A slim shaft brings the drive for a robot's tool flange from a belt pulley, through a hollow reducer, to a spur gear in the wrist. Distances are along the shaft from its inner end.

- Inner bearing: 6 × 13 × 5 mm, from 0 to 5 mm, pressed on; its outer ring floats
- Driven wheel: 68 teeth, module 0.8, from 5.6 to 11.4 mm, with its axis 34 mm away; ratio 4:1
- Reducer bore: 16 mm, from 12.5 to 57 mm; it turns at another speed
- Outer bearing: 10 × 19 × 5 mm, from 57 to 62 mm; it locates the shaft
- Pulley: 10 mm bore, from 62 to 72 mm, with a 3 × 3 × 8 mm key centred at 67 mm
- Torque: 1.4 N m peak, reversing; little backlash
- 600 a year

A 4:1 ratio on 34 mm centres gives 17 teeth of module 0.8. At 1.4 N m the tooth force is 1.4/0.0068 = 206 N, and the root sees about 146 MPa by the Lewis formula. The load reverses, so pinion and shaft are one piece of 16MnCr5: turned, hobbed, case-hardened at the teeth and ground on the journals. A separate pinion would need a key inside a 11.6 mm root.

The teeth are 6.2 mm wide, slightly more than the wheel. Next to them the shaft is 11 mm, below the root, so the hob runs out, and it clears the 16 mm bore by 2.5 mm all round.

At 57 mm it steps down to 10 mm, and that shoulder locates the outer bearing. A plain step from 11 mm would be too low: it would stand 0.5 mm high, the ring's corner takes up 0.3 to 0.6 mm of that, and this bearing needs a shoulder of at least 12 mm diameter. So the last 3 mm ahead of the step are a 12 mm collar, which still clears the bore by 2 mm and lies well beyond the hob's run-out. The inner journal is 6.005 mm for a light press, against an 8 mm shoulder. The shaft ends flush with the pulley at 72 mm.

CAD program (build123d, mm):

```python
"""A6 input shaft, along z. Its inner end lies at z = 43, so a distance from that end is z - 43."""

import math
from collections import namedtuple
from build123d import *

LEAD_IN = 0.5
PITCH = {3: 0.5, 4: 0.7, 5: 0.8, 6: 1, 8: 1.25, 10: 1.5}
Key = namedtuple("Key", "wide high long in_shaft in_hub")
KEYS = {8: Key(8, 7, 18, 4, 3.3), 6: Key(6, 6, 18, 3.5, 2.8), 5: Key(5, 5, 12, 3, 2.3), 3: Key(3, 3, 8, 1.8, 1.4), 2: Key(2, 2, 8, 1.2, 1)}  # DIN 6885 A
CHIN_SLOPE = 25
SPUR_MODULE = 0.8
SPUR_PINION = 17
NOTCH_DEEP = 1.7
UP = (Align.CENTER, Align.CENTER, Align.MIN)
SIDES = {"+Z": Plane.XY, "-Z": Plane((0, 0, 0), (1, 0, 0), (0, 0, -1)), "-Y": Plane.XZ, "+Y": Plane((0, 0, 0), (1, 0, 0), (0, 1, 0)),
         "+X": Plane.YZ, "-X": Plane((0, 0, 0), (0, 1, 0), (-1, 0, 0)), "chin": Plane(Rot(0, CHIN_SLOPE, 0) * Plane.YZ.location)}


def facing(side, at=(0, 0, 0)):
    """The plane through a point whose normal looks to that side."""
    return Plane(tuple(at), SIDES[side].x_dir, SIDES[side].z_dir)


def polar(r, angle):
    return r * math.cos(math.radians(angle)), r * math.sin(math.radians(angle))


def spaced(count, start=0):
    return [start + 360 * k / count for k in range(count)]


def spots(side, at, points):
    return [tuple(facing(side, at).from_local_coords((u, v, 0))) for u, v in points]


def corners(w, h):
    return [(-w / 2, -h / 2), (w / 2, -h / 2), (w / 2, h / 2), (-w / 2, h / 2)]


def outline(points):
    """A polygon; a third number rounds that corner."""
    if sum(a[0] * b[1] - a[1] * b[0] for a, b in zip(points, [*points[1:], points[0]])) < 0:
        points = points[::-1]
    with BuildSketch() as sketch:
        Polygon(*[p[:2] for p in points], align=None)
        for x, y, radius in (p for p in points if len(p) > 2):
            fillet(sketch.vertices().sort_by_distance((x, y, 0))[0], radius)
    return sketch.sketch


def turned(profile, plane=Plane.XY, arc=360):
    """A profile (radius, level) revolved about the plane's normal."""
    with BuildPart() as part:
        revolve(Plane(plane.origin, plane.x_dir, -plane.y_dir) * outline(profile), Axis(plane.origin, plane.z_dir), arc)
    return part.part


def tube_profile(bore, outside, start, end):
    return [(bore / 2, start), (outside / 2, start), (outside / 2, end), (bore / 2, end)]


Seat = namedtuple("Seat", "note side at d depth cored fit island lead cone", defaults=(0, False, 0, LEAD_IN, 90))  # a round face or bore with its floor at "at"; a fit has a lead-in at its mouth
Flat = namedtuple("Flat", "note side at size depth radius turn", defaults=(0, 0))  # a rectangle with its floor at "at"; without a radius it is open all round
Holes = namedtuple("Holes", "note side at points d depth kind through pitch point", defaults=("drill", False, 0, 140))  # mouths level with "at"; drill, tap, ream or flat
Undercut = namedtuple("Undercut", "note side at d width past")  # a groove or back face that begins at "at", reached past a bore or rim of that diameter
Notch = namedtuple("Notch", "note side at length turn stopped", defaults=(False,))  # a V of 90 degrees in the face at "at"; a stopped one ends in the cutter's cone


def ramp(radial, cone):
    """The length of a lead-in."""
    return radial / math.tan(math.radians(cone / 2))


def hole_profile(hole):
    """Half section of a hole. A thread is drawn at its major diameter, and its drill goes three pitches deeper."""
    r = hole.d / 2
    if hole.through or hole.kind == "flat":
        return tube_profile(0, hole.d, -hole.depth, 0)
    pitch = hole.pitch or PITCH.get(hole.d)
    core, more = {"tap": (r - (pitch or 0) / 2, 3 * (pitch or 0)), "ream": (r - 0.1, 1), "drill": (r, 0)}[hole.kind]
    step = [(core, -hole.depth), (core, -hole.depth - more)] if more else []
    return [(0, 0), (r, 0), (r, -hole.depth), *step, (0, -hole.depth - more - core / math.tan(math.radians(hole.point / 2)))]


def machine(cuts):
    """Takes the features out of the part that is being built."""
    for cut in cuts:
        plane = facing(cut.side, cut.at)
        if isinstance(cut, Seat):
            r = cut.d / 2
            mouth = [(r, cut.depth - ramp(cut.lead, cut.cone)), (r + cut.lead, cut.depth)] if cut.fit and cut.lead else [(r, cut.depth)]
            add(turned([(cut.island / 2, 0), (r, 0), *mouth, (cut.island / 2, cut.depth)], plane), mode=Mode.SUBTRACT)
        elif isinstance(cut, Flat):
            shape = outline([(*p, cut.radius) if cut.radius else p for p in corners(*cut.size)])
            extrude(plane * (Rot(0, 0, cut.turn) * shape), cut.depth, dir=plane.z_dir, mode=Mode.SUBTRACT)
        elif isinstance(cut, Holes):
            hole = turned(hole_profile(cut))
            add([facing(cut.side, p) * hole for p in spots(cut.side, cut.at, cut.points)], mode=Mode.SUBTRACT)
        elif isinstance(cut, Undercut):
            add(turned(tube_profile(*((0, cut.d) if cut.d > cut.past else (cut.d, cut.past + 2)), -cut.width, 0), plane), mode=Mode.SUBTRACT)
        elif isinstance(cut, Notch):
            vee = Plane.YZ * outline([(0, -NOTCH_DEEP), (2 * NOTCH_DEEP, NOTCH_DEEP), (-2 * NOTCH_DEEP, NOTCH_DEEP)])
            extrude(plane * (Rot(0, 0, cut.turn) * vee), cut.length / 2, both=True, mode=Mode.SUBTRACT)
            if cut.stopped:
                with Locations(plane * Pos(*polar(cut.length / 2, cut.turn), -NOTCH_DEEP)):
                    Cone(0, 2 * NOTCH_DEEP, 2 * NOTCH_DEEP, align=UP, mode=Mode.SUBTRACT)
        else:
            with BuildSketch() as way:
                with BuildLine(mode=Mode.PRIVATE):
                    arc = CenterArc((0, 0), cut.radius, cut.angles[0], cut.angles[1] - cut.angles[0])
                SlotArc(arc, cut.width)
            extrude(plane * way.sketch, cut.depth, dir=plane.z_dir, mode=Mode.SUBTRACT)


Round = namedtuple("Round", "outside inside")


def lathe(shape):
    """Revolves a turned piece; a bore that stops short of an end is blind."""
    outer = [(d / 2, z) for d, z in shape.outside]
    inner = [(d / 2, z) for d, z in shape.inside]
    start = [] if inner and inner[0][1] == outer[0][1] else [(0, outer[0][1])]
    end = [] if inner and inner[-1][1] == outer[-1][1] else [(0, outer[-1][1])]
    revolve(Plane.XZ * outline([*outer, *end, *inner[::-1], *start]), Axis.Z)


def key_floor(unit):
    """The plane of the keyway's floor in a shaft, at the middle of the key."""
    return facing("+X", (unit.shaft / 2 - unit.key.in_shaft, 0, unit.key_at))


BACKLASH = 0.06
SPUR_BACKLASH = 0.02


def gear_outline(module, teeth, backlash=BACKLASH, tip=1.0):
    """Involute teeth of 20 degrees, the first on +x."""
    pitch, angle = module * teeth / 2, math.radians(20)
    base, root, top = pitch * math.cos(angle), pitch - 1.25 * module, pitch + tip * module
    involute = lambda a: math.tan(a) - a
    half = lambda r: math.degrees((math.pi * module / 2 - backlash) / (2 * pitch) + involute(angle) - involute(math.acos(min(base / r, 1))))
    low = max(base, root)
    with BuildSketch() as sketch:
        with BuildLine():
            for a in spaced(teeth):
                for way in (-1, 1):
                    ThreePointArc(*[polar(r, a + way * half(r)) for r in (low, (low + top) / 2, top)])
                    if low > root:
                        Line(polar(root, a + way * half(low)), polar(low, a + way * half(low)))
                Line(polar(top, a - half(top)), polar(top, a + half(top)))
                Line(polar(root, a + half(low)), polar(root, a + 360 / teeth - half(low)))
        make_face()
    return sketch.sketch


def cut_teeth(module, teeth, start, end, backlash=BACKLASH):
    with BuildSketch() as gaps:
        Circle(module * (teeth / 2 + 2))
        add(gear_outline(module, teeth, backlash, 1.1), mode=Mode.SUBTRACT)
    extrude(Plane.XY.offset(start) * gaps.sketch, end - start, dir=(0, 0, 1), mode=Mode.SUBTRACT)


SPUR_FROM, SPUR_TO, OUTER_BEARING = 48.6, 54.4, 100
K5 = 0.005  # on the journal in the 686 bearing
A6_SHAFT = Round([(5.4 + K5, 43), (6 + K5, 43.3), (6 + K5, 48), (8, 48), (8, SPUR_FROM), (SPUR_MODULE * (SPUR_PINION + 2), SPUR_FROM), (SPUR_MODULE * (SPUR_PINION + 2), SPUR_TO + 0.4), (11, SPUR_TO + 0.4),
                  (11, OUTER_BEARING - 3), (12, OUTER_BEARING - 3), (12, OUTER_BEARING), (10, OUTER_BEARING), (10, 114.5), (9, 115)], [])  # the 12 mm collar is the outer bearing's shoulder
KeyedEnd = namedtuple("KeyedEnd", "shaft key key_at")
A6_SHAFT_END = KeyedEnd(10, KEYS[3], 110)
A6_KEYWAY = Flat("keyway", "+X", tuple(key_floor(A6_SHAFT_END).origin), (KEYS[3].wide, KEYS[3].long), KEYS[3].in_shaft, 1.45)

with BuildPart() as shaft:
    lathe(A6_SHAFT)
    cut_teeth(SPUR_MODULE, SPUR_PINION, SPUR_FROM, SPUR_TO + 0.4, SPUR_BACKLASH)
    machine([A6_KEYWAY])

result = shaft.part
```
